In a toy robot's chest, a sound chamber opens toward the back and needs a lid that also holds the speaker and microphone. Datum: the speaker's axis at the chamber's edge; x across, z up, depth counted backward, in mm. The chamber's walls are 0.9 thick. Outside they measure 20.6 across round the datum, and 12.4 wide from there up to z 17.9. The speaker is 20 across, 4 deep and 2.5 g, with a 1.6 wide rim that seals at its front. The microphone sits at (2.5, 15.5) in a rubber sleeve, 7.6 across and 3.5 deep, and must hear into the chamber. Two bosses, 4.0 across, stand at (±11, 8.7) and end at depth 4.7. A circuit board at depth 5.7 is screwed to them with 2 mm screws. Air must not leak from the speaker's front to its back, even after an 850 mm drop. The lid shows through slots in the chest. Yearly need 300,000.

Sealing comes first, so the base is one flat plate, 1.1 thick, that covers the chamber's walls and is glued to them. Its only openings into the chamber are a 16.8 hole for the cone and a 1.9 hole for the microphone. The speaker's rim covers the first and the rubber sleeve the second.

A collar of 20.2 bore and 1.5 high centres the speaker, whose back then ends at depth 5.1, or 0.6 short of the board. Neither holds it against the plate, so its rim is glued down all round; otherwise it could lift and leak. The sleeve's socket is 7.3 across, so it squeezes the 7.6 rubber and needs no glue.

The glue should not carry a drop alone. Two hollow posts of 4.15 bore slip over the bosses, and each ends in a cap 1.0 thick that fills the space up to the board. The board's screws therefore clamp the carrier as well, and the posts locate it.

Injection-moulded ABS glues well and can be moulded in the body's colour, so it looks right behind the slots.

The model, in CadQuery:

```python
"""Speaker carrier. x runs across, y backward and z up; the brief's datum lies at (0, -11.7, 28.3)."""

import math
import cadquery as cq

THIN = 1.1  # hidden mouldings
RIB = 1.0
DRAFT = 0.75  # degrees
SIDES = (1, -1)
BIG = dict(d=2.0, length=8, head=3.8, high=1.66, boss=4.0, pilot=1.6, clear=2.2)  # tapping screw 2 x 8
MAIN_Y = -6.0
MAIN_SCREWS = [(s * 11.0, 37.0) for s in SIDES]
CARRIER_Y, SPEAKER_Z, MIC_AT = -11.7, 28.3, (2.5, 43.8)
DUCT_HALF = 5.3
DUCT_TOP = 45.3
DUCT_WALL = 0.9
SPEAKER_D = 20
SPEAKER_RIM = 1.6
SLEEVE_D = 7.6
SOUND_D = 1.9


def lean(length, angle=DRAFT):
    return abs(length) * math.tan(math.radians(angle))


def upright(y, at=(0, 0)):
    """Workplane at y, with x across and z up; it faces forward."""
    return cq.Workplane("XZ", origin=(at[0], y, at[1]))


def post(at, y0, y1, d):
    """A round boss or recess, d across at y0, that grows by the draft angle on its way forward to y1."""
    length = y0 - y1
    cone = cq.Solid.makeCone(
        d / 2, d / 2 + lean(length), length, cq.Vector(at[0], y0, at[1]), cq.Vector(0, -1, 0)
    )
    return cq.Workplane(obj=cone)


def bore(at, y0, y1, d):
    """A straight round hole from y0 forward to y1."""
    return upright(y0, at).circle(d / 2).extrude(y0 - y1)


back, ring, hat = CARRIER_Y + THIN, SPEAKER_D / 2 + 0.1, BIG["boss"] + 0.15
speaker_at = (0, SPEAKER_Z)
screw_x, screw_z = MAIN_SCREWS[0]
ear = hat + 2 * RIB + 0.4

# the chamber's lid
lid = (
    upright(back, (0, screw_z))
    .rect(2 * (DUCT_HALF + DUCT_WALL + 0.4), 2 * (DUCT_TOP + DUCT_WALL + 0.4 - screw_z))
    .extrude(THIN)
    .edges("|Y")
    .fillet(1)
)

carrier = (
    upright(back, speaker_at)
    .circle(ring + RIB + 0.1)
    .extrude(THIN)
    .union(upright(back, MIC_AT).circle(SLEEVE_D / 2 + RIB + 0.1).extrude(THIN))
    .union(upright(back, (0, screw_z)).slot2D(2 * screw_x + ear, ear).extrude(THIN))
    .union(lid)
    .union(post(speaker_at, back + 1.5, back, 2 * (ring + RIB)))
    .union(post(MIC_AT, back + 1.7, back, SLEEVE_D + 2 * RIB))
)
for at in MAIN_SCREWS:
    carrier = carrier.union(post(at, MAIN_Y, back, hat + 2 * RIB))

carrier = (
    carrier.cut(bore(speaker_at, 0, back, 2 * ring))
    .cut(bore(speaker_at, back, CARRIER_Y, SPEAKER_D - 2 * SPEAKER_RIM))
    .cut(bore(MIC_AT, 0, back, SLEEVE_D - 0.3))
    .cut(bore(MIC_AT, back, CARRIER_Y, SOUND_D))
)
for at in MAIN_SCREWS:
    carrier = carrier.cut(post(at, MAIN_Y - RIB, CARRIER_Y, hat))
    carrier = carrier.cut(bore(at, MAIN_Y, CARRIER_Y, BIG["clear"]))

result = carrier
```
